This panel closes the body of a yard vehicle behind its right drive wheel. It keeps mud and rain out and carries an emergency stop button that people hit by hand.

Datum: floor under the axle's middle; x right, y forward, z up, in mm. The tyre has a radius of 450 about y 0, z 450. The panel fills the space between a chassis rail at x 334 and a side post at x 652. It stands on the deck at z 300, where the deck ends at y −472. The post's front edge rises to z 720, then leans back at 45°. The body's top there is at z 800. The rail's top is level with it, but for a hinge ear from y −606 to −638. The post's rear edge crosses that height at y −619; behind it, an 8 mm gap lies open between x 652 and the body's skirt.

A hood covers everything behind y −640, from z 815 up; water must not run in under it. The button's cup, 62 outside and 54 inside, stands at x 580, y −594. Four 14 mm hoses and some cables pass close beside the rail, between z 490 and 690.

Quantity: 40 a year.

One folded sheet does the work of front wall, sloping shoulder, top and gutter, with no seam for water to enter. It is laser-cut from 4 mm S235, stiff enough for a button that is struck, and welded in and painted with the chassis.

The front face stands at y −472, 22 mm behind the tyre. Two 45° bends follow the side post up to the top at z 800. The top runs on under the hood to y −668 and ends in a lip 20 mm high, against water driven under the hood's edge. With the lip alone, water would run round it into the body: outward where the edge is open behind the post, over 53 mm, and inward over the level rail. So a strip 4 mm thick and 10 mm high is welded on the panel's outer edge, from y −609, where it laps the post by 10 mm, to the lip. For the inner end, the rail's designer is asked to cut the rail's top 10 mm higher, to z 810, from its ear to y −672, the back of the lip. The panel's top and lip butt against that step and are welded to it without a gap; until the rail has it, this end stays open. Strip and step stay 5 mm below the hood and turn the water forward, down the shoulder.

The panel is 318 mm wide, to fill the gap from rail to post. A window of 42 × 215 mm with 12 mm corners lies 6 mm from the rail for hoses and cables. A 54 mm hole matches the bore of the button's cup. All bends have a 4 mm inner radius.

The model, in build123d:

```python
"""Right mudguard. Here x runs from the panel's own middle, which lies 493 right of the vehicle's; y and z are the vehicle's."""

from build123d import *

BODY_X = 670
BAND_IN = 10
FRONT_Y, SHOULDER_Z = -472, 720  # edge behind the tyres, which leans back at 45 degrees above the shoulder
DECK_Z = 300
RAIL_X = 322
RAIL_T = 12
RAIL_TOP = 800
RAIL_OUT = RAIL_X + RAIL_T
GUARD_T = 4
EDGE_T = 8
EDGE_X = BODY_X - BAND_IN - EDGE_T
GUTTER_Y, GUTTER_TOP = -668, 820  # mudguards and battery cover run on under the hood and end in a lip
STRIP_T, STRIP_H, STRIP_Y = 4, 10, -609  # closes the gutter's outer end, from 10 ahead of the side post's rear edge to the lip; the inner one stays open until the rail has its step
BUTTON_AT, BUTTON_CUP = (580, -594), (62, 30, 4)  # the stop buttons stand upright on the body's front corners: diameter, height and wall of their cups
GUARD_WAY, GUARD_WINDOW = (27, 588), (42, 215, 12)  # from the rail and the floor
LOW = (Align.CENTER, Align.CENTER, Align.MIN)


def outline(*points):
    """A polygon; a third number rounds that corner."""
    with BuildSketch() as sketch:
        Polygon(*[p[:2] for p in points], align=None)
        for x, y, r in (p for p in points if len(p) > 2):
            fillet(sketch.vertices().sort_by_distance((x, y, 0))[0], r)
    face = sketch.sketch.face()
    return face if face.normal_at().Z > 0 else -face


def rod(d, z0, z1, places=((0, 0),), mode=Mode.ADD):
    with Locations(*[(x, y, min(z0, z1)) for x, y in places]):
        Cylinder(d / 2, abs(z1 - z0), align=LOW, mode=mode)


def folded(path, t, radius):
    """The section of bent sheet, which lies left of a path of (u, v) corners; a third number is that corner's own inner radius."""
    radii, path = [corner[2] if len(corner) > 2 else radius for corner in path[1:]], [corner[:2] for corner in path]
    ways = [(Vector(*b) - Vector(*a)).normalized() for a, b in zip(path, path[1:])]
    lefts = [Vector(-w.Y, w.X) for w in ways]
    near, far = [path[0]], [tuple(Vector(*path[0]) + lefts[0] * t)[:2]]
    for corner, radius, a, b, m, n in zip(path[1:], radii, ways, ways[1:], lefts, lefts[1:]):
        inner = a.cross(b).Z < 0
        near.append((*corner, radius if inner else radius + t))
        far.append((*tuple(Vector(*corner) + (m + n) * (t / (1 + m.dot(n))))[:2], radius + t if inner else radius))
    return outline(*near, path[-1], tuple(Vector(*path[-1]) + lefts[-1] * t)[:2], *far[::-1])


def shoulder(z):
    """y of the leaning front edge."""
    return FRONT_Y - (z - SHOULDER_Z)


GUARD_W = EDGE_X - RAIL_OUT
GUARD_MID = RAIL_OUT + GUARD_W / 2
GUARD_PATH = [(FRONT_Y, DECK_Z), (FRONT_Y, SHOULDER_Z), (shoulder(RAIL_TOP), RAIL_TOP), (GUTTER_Y, RAIL_TOP), (GUTTER_Y, GUTTER_TOP)]
CUP_BORE = BUTTON_CUP[0] - 2 * BUTTON_CUP[2]
hand = 1

with BuildPart() as guard:
    extrude(Plane.YZ * folded(GUARD_PATH, GUARD_T, GUARD_T), GUARD_W / 2, both=True)
    with BuildSketch(Plane.XZ.offset(-FRONT_Y - 1)):
        with Locations((hand * (GUARD_WAY[0] - GUARD_W / 2), GUARD_WAY[1])):
            RectangleRounded(*GUARD_WINDOW)
    extrude(amount=GUARD_T + 2, mode=Mode.SUBTRACT)
    rod(CUP_BORE, RAIL_TOP - GUARD_T, RAIL_TOP, [(hand * (BUTTON_AT[0] - GUARD_MID), BUTTON_AT[1])], Mode.SUBTRACT)
    with Locations((hand * (GUARD_W - STRIP_T) / 2, (STRIP_Y + GUTTER_Y - 1) / 2, RAIL_TOP - 1)):  # drawn 1 into the top and the lip, as welded
        Box(STRIP_T, STRIP_Y - GUTTER_Y + 1, STRIP_H + 1, align=LOW)

result = guard.part
```
